This block stands on the left arm of a cassette handler's yoke and holds up a lever with the post's upper bearing. The lower bearing is in the yoke, and the two must line up. Datum: x from the middle, y from the nest's hinge axis, z from the mounting level; the hinge is at z = 18.

- Yoke: top at z = 21. M6 screws from below at (−107, −88) and (−107, −103); 2.5 mm dowels at (−104, −95.5) and (−110.5, −82.5).
- Lever: underside at z = 83.5. Dowels at (−111, −107) and (−116, −100); M4 screws at (−114, −94) and (−117.5, −106), reaching 7.5 mm in.
- Bearing force: 800 N toward or from the door and 370 N sideways, at z = 89. The sideways part comes from about 240 N of weight and hand force in the middle, 123.5 mm from the post, on bearings 80.5 mm apart.
- The closing nest must come to rest with its underside at z = 83, near (−110, −83.5); that spot wears.
- The nest's cheek swings past outside x = −114, up to 104 mm from the hinge; its upper corner closes to y = −87, z = 83.
- Vacuum, 15 to 60 °C, no paint. The screws are vented and the dowels have a vent flat, so blind holes trap no air.
- 150 a year.

Alignment comes first, because the post's two bearings sit in different pieces with this block between them. Dowels locate it at both ends. At the foot one hole is 2.5 mm and the other 2.52 mm, which takes up the pitch error of the pair.

The block is milled from 6061-T6 in several set-ups and is 30 mm deep in the direction of the larger force. Beside the cheek only 12 mm of width is left, as the outer side is cut back to x = −113 and along an arc of 105.5 mm about the hinge. If this block took the whole bearing force, its foot would see 800 × 68 / 1500 = 36 MPa, net of the screw holes. The sideways force bends it across its 12 mm and adds 370 × 68 / 680 = 37 MPa. The sum, 73 MPa, is still far below the yield of about 240 MPa.

Toward the door the top steps down to z = 80. A vented M3 cap screw sits there, and its 3 mm head is the nest's rest at z = 83. A worn rest is then a new screw, not a new block.

CAD program (CadQuery, mm):

```python
"""Left side block."""

import cadquery as cq

UP, DOWN = 1, -1
PITCH = {3: 0.5, 4: 0.7, 5: 0.8, 6: 1}
DOWEL_FIT = 0.02  # holes for pressed m6 dowels are reamed this much under size
DOWEL_D, DOWEL_L = 2.5, 8  # the short locating dowels lie half in each piece
DOWEL_DEPTH = DOWEL_L / 2 + 1
DOWEL_SLIP = DOWEL_D + 0.02  # a hole that takes up the pitch error of a pair of dowels
HINGE_Z = 18
YOKE_HIGH = 21
BLOCK_IN, BLOCK_WAIST, BLOCK_OUT, BLOCK_TOP = 101, 113, 122.5, 83.5
BLOCK_BACK, BLOCK_STEP, BLOCK_FRONT, LEDGE_Z = -80, -90, -110, 80
BLOCK_SCREWS = [(107, -88), (107, -103)]
REST_SCREW = (110, -83.5)
YOKE_DOWELS, LEVER_DOWEL = [(104, -95.5), (110.5, -82.5)], (111, -107)  # they set the post's two bearings in line
BEAM_T = 10.5
DECK_T = 2
DECK_SCREWS, DECK_DOWEL, DECK_REACH = [(114, -94), (117.5, -106)], (116, -100), 20
CHEEK_TIP = -104


def holes(body, points, z, way, d, depth):
    """Holes that run up or down from their mouths at height z."""
    return body.cut(
        cq.Workplane("XY", origin=(0, 0, z)).pushPoints(points).circle(d / 2).extrude(way * depth)
    )


def tapped(body, points, z, way, d, screw_depth):
    """Blind threads, with room for the tap's lead and the drill beyond it."""
    body = holes(body, points, z, way, d, screw_depth + 1.6 * PITCH[d])
    return holes(body, points, z, way, d - PITCH[d], screw_depth + 3.2 * PITCH[d])


foot, reach = YOKE_HIGH, DECK_REACH - DECK_T - BEAM_T

block = (
    cq.Workplane("YZ", origin=(BLOCK_IN, 0, 0))
    .polyline([(BLOCK_FRONT, foot), (BLOCK_BACK, foot), (BLOCK_BACK, LEDGE_Z), (BLOCK_STEP, LEDGE_Z),
               (BLOCK_STEP, BLOCK_TOP), (BLOCK_FRONT, BLOCK_TOP)])
    .close()
    .extrude(BLOCK_OUT - BLOCK_IN)
    .edges(cq.selectors.NearestToPointSelector(((BLOCK_IN + BLOCK_OUT) / 2, BLOCK_STEP, LEDGE_Z)))
    .fillet(3.2)
)

# the cheek swings past
waist = cq.Workplane("YZ", origin=(BLOCK_WAIST, 0, 0))
block = block.cut(
    waist.moveTo(BLOCK_STEP, 0).lineTo(0, 0).lineTo(0, BLOCK_TOP).lineTo(BLOCK_STEP, BLOCK_TOP).close()
    .extrude(BLOCK_OUT - BLOCK_WAIST)
)
block = block.cut(
    waist.moveTo(0, HINGE_Z).circle(1.5 - CHEEK_TIP).extrude(BLOCK_OUT - BLOCK_WAIST)
)

block = tapped(block, BLOCK_SCREWS, foot, UP, 6, 13)
block = tapped(block, DECK_SCREWS, BLOCK_TOP, DOWN, 4, reach)
block = tapped(block, [REST_SCREW], LEDGE_Z, DOWN, 3, 6)
block = holes(block, [DECK_DOWEL], BLOCK_TOP, DOWN, DOWEL_D - DOWEL_FIT, reach + 1)
block = holes(block, [LEVER_DOWEL], BLOCK_TOP, DOWN, DOWEL_D - DOWEL_FIT, DOWEL_DEPTH)
for at, d in zip(YOKE_DOWELS, (DOWEL_D, DOWEL_SLIP)):
    block = holes(block, [at], foot, UP, d, DOWEL_DEPTH)

result = block.mirror("YZ")
```
